Design the cam that steps an eight-station dial through 45° for each turn of its shaft: 270° of smooth motion, 90° of locked rest.
- The dial axis crosses at right angles, 80 mm from the cam axis and level with the cam's middle.
- Eight rollers point outward from the dial axis. Each is 19 across and covers 43 to 54 mm from that axis.
- The rollers' carrier is 86 mm across.
- The shaft is 25 mm, with a key 8 wide and 32 long standing 3 mm proud. A collar and a 38 mm lock nut clamp the cam 22 mm either side of its middle.
- The room is 83 across and 66 long.
- One roller may push with 2,300 N.
- Play is removed by moving the cam toward the dial axis.
- It runs in gear oil. No machine is available to grind a curved track.

Two neighbouring rollers stand 45° apart, so a single rib between them is tapered, about 15 mm thick at its crest. Moving the cam inward wedges out the play, but for 0.015 mm in mid-stroke, where one roller takes over from the next. At rest none is left. I cut the track for 79.95 mm, so that at 80 mm each dwell flank has only 0.02 mm.

The flanks must be hard but can't be ground where they are helical. 41CrAlMo7 is milled on five axes and then nitrided, which distorts it little. The straight dwell rib is ground and the rest polished.

Outside its working stretch a flank falls away by up to 0.6 mm, so that a roller takes up load gradually. The thin ends of the rib are cut off. The body is 78 x 62 mm, its waist hollowed to clear the carrier by 1 mm. The keyway sits under the dwell rib. End recesses of 42 mm leave a hub 44 mm long and take the lock nut.

CAD program (CadQuery, mm):

```python
"""Cam. Globoidal cam. The rollers' carrier, here called the turret, lies toward +x, where the keyway marks the middle of the dwell."""

import math
import cadquery as cq

EDGE = 0.5  # chamfer on turned edges
PUSH = 0.01
CENTRES = 80
STOPS, INDEX_ANGLE = 8, 270
STEP, DWELL = 360 / STOPS, 360 - INDEX_ANGLE
ROLLER_D = 19
ROLLER_W = 11
COLLAR_T = 1
CAM_KEY = (8, 7, 32, 4)
CAM_D, CAM_W, CAM_BORE, WAIST_R, KEYWAY_DEPTH = 78, 62, 25, 44, 3.3
CAM_HUB, CAM_RECESS, ROOT_R = 44, 42, 3  # the hub is clamped between the shaft's collar and a lock nut
MESH = CENTRES - 0.05  # the cam is cut for this distance: moved in to it, it has no play but for 0.015 mm where one roller takes over from the next
EASE, EASE_SWING, TAKE_OVER = 0.6, 5, 1  # a flank that doesn't work falls away by so much, over so many degrees of the turret
RUNOUT_R, RUNOUT_Z, RUNOUT_ANGLE = 30, 18, 240  # where the rib's thin ends are cut away
FLAT_R = 42
FLANK_END = FLAT_R + COLLAR_T + ROLLER_W - EDGE


def notch(radius, angle, corner, depth):
    """What lies outside a radius, over an angle about +x, with the corners that a cutter leaves."""
    angles = [math.radians(a) for a in (-angle / 2, 0, angle / 2)]
    inner, ends = ([(r * math.cos(a), r * math.sin(a)) for a in angles] for r in (radius, 3 * radius))
    return (
        cq.Workplane("XY")
        .moveTo(*inner[0])
        .threePointArc(inner[1], inner[2])
        .lineTo(*ends[2])
        .threePointArc(ends[1], ends[0])
        .close()
        .extrude(depth)
        .edges("|Z")
        .edges(">X")
        .fillet(corner)
    )


def modified_sine(t):
    """Travel and speed of the motion law, for t from 0 to 1."""
    k = 4 + math.pi
    if 1 / 8 < t < 7 / 8:
        a = math.pi * (1 + 4 * t) / 3
        return (2 + math.pi * t - 9 / 4 * math.sin(a)) / k, math.pi * (1 - 3 * math.cos(a)) / k
    a = 4 * math.pi * t
    return (4 * round(t) + math.pi * t - math.sin(a) / 4) / k, math.pi * (1 - math.cos(a)) / k


def spaced(first, last):
    return [first + (last - first) * (k / 6) for k in range(7)]


def relief(swing):
    """Two rollers bear on opposite flanks: a flank works from just past the cam's middle to one step beyond it.
    Before and after, it falls away, so that rollers take up their load gradually and none is pinched between two flanks.
    In the one degree where a roller takes over from the next, up to 0.015 mm of play is left."""
    idle = max(TAKE_OVER - swing, swing - STEP, 0)
    return EASE * math.sin(math.pi / 2 * min(idle / EASE_SWING, 1)) ** 2


def track_section(angle):
    """The lines along which one roller touches both flanks when the cam has turned by this angle from mid-dwell."""
    moves, rest = divmod(angle - DWELL / 2, 360)
    travel, speed = modified_sine(min(rest / INDEX_ANGLE, 1))
    swing = STEP * (moves + travel - 0.5)
    c, s = math.cos(math.radians(swing)), math.sin(math.radians(swing))
    along, across = cq.Vector(-c, 0, s), cq.Vector(s, 0, c)
    left, right = [], []
    for reach in spaced(FLAT_R - 3, FLANK_END):
        centre = cq.Vector(MESH, 0, 0) + along * reach
        normal = (across * centre.x + cq.Vector(0, reach * speed * STEP / INDEX_ANGLE, 0)).normalized()
        left.append(centre - normal * (ROLLER_D / 2 + relief(swing)))
        right.append(centre + normal * (ROLLER_D / 2 + relief(-swing)))
    left_root, right_root = ([end + (along * math.sin(a) + inward * (1 - math.cos(a))) * ROOT_R for a in spaced(0, math.pi / 2)]
                             for end, inward in ((left[-1], normal), (right[-1], normal * -1)))
    sides = (left, left_root, spaced(left_root[-1], right_root[-1]), right_root[::-1], right[::-1], spaced(right[0], left[0]))
    outline = cq.Wire.assembleEdges([cq.Edge.makeSpline(points, parameters=spaced(0, 1)) for points in sides])
    return outline.rotate(cq.Vector(0, 0, 0), cq.Vector(0, 0, 1), -angle)


def track():
    """The room that a roller sweeps as it enters, dwells, crosses the middle, dwells again and leaves."""
    first, last, stretch = int(DWELL / 2 - 360), int(720 - DWELL / 2), 15
    walls = [
        wall
        for start in range(first, last, stretch)
        for wall in cq.Solid.makeLoft([track_section(angle) for angle in spaced(start, start + stretch)]).Faces()[:6]
    ]
    ends = [cq.Face.makeFromWires(track_section(angle)) for angle in (first, last)]
    return cq.Solid.makeSolid(cq.Shell.makeShell([ends[0], *walls, ends[1]]))


cam = (
    cq.Workplane("XY")
    .cylinder(CAM_W, CAM_D / 2)
    .rotate((0, 0, 0), (0, 0, 1), 180)
    .edges("%CIRCLE")
    .chamfer(EDGE)
    .faces(">Z")
    .workplane()
    .hole(CAM_BORE)
)
for end in (">Z", "<Z"):
    cam = cam.faces(end).workplane().hole(CAM_RECESS, (CAM_W - CAM_HUB) / 2)
cam = cam.edges(cq.selectors.RadiusNthSelector(0)).chamfer(EDGE)
cam = cam.cut(cq.Workplane(obj=cq.Solid.makeTorus(CENTRES, WAIST_R)))
cam = cam.cut(cq.Workplane(obj=track()))

runout = notch(RUNOUT_R, RUNOUT_ANGLE, ROOT_R, ROLLER_D).translate((0, 0, RUNOUT_Z))
cam = cam.cut(runout).cut(runout.mirror("XY"))

keyway = cq.Workplane("XY").box(CAM_BORE / 2 + KEYWAY_DEPTH, CAM_KEY[0] + PUSH, CAM_W, centered=(False, True, True))
cam = cam.cut(keyway)

result = cam
```
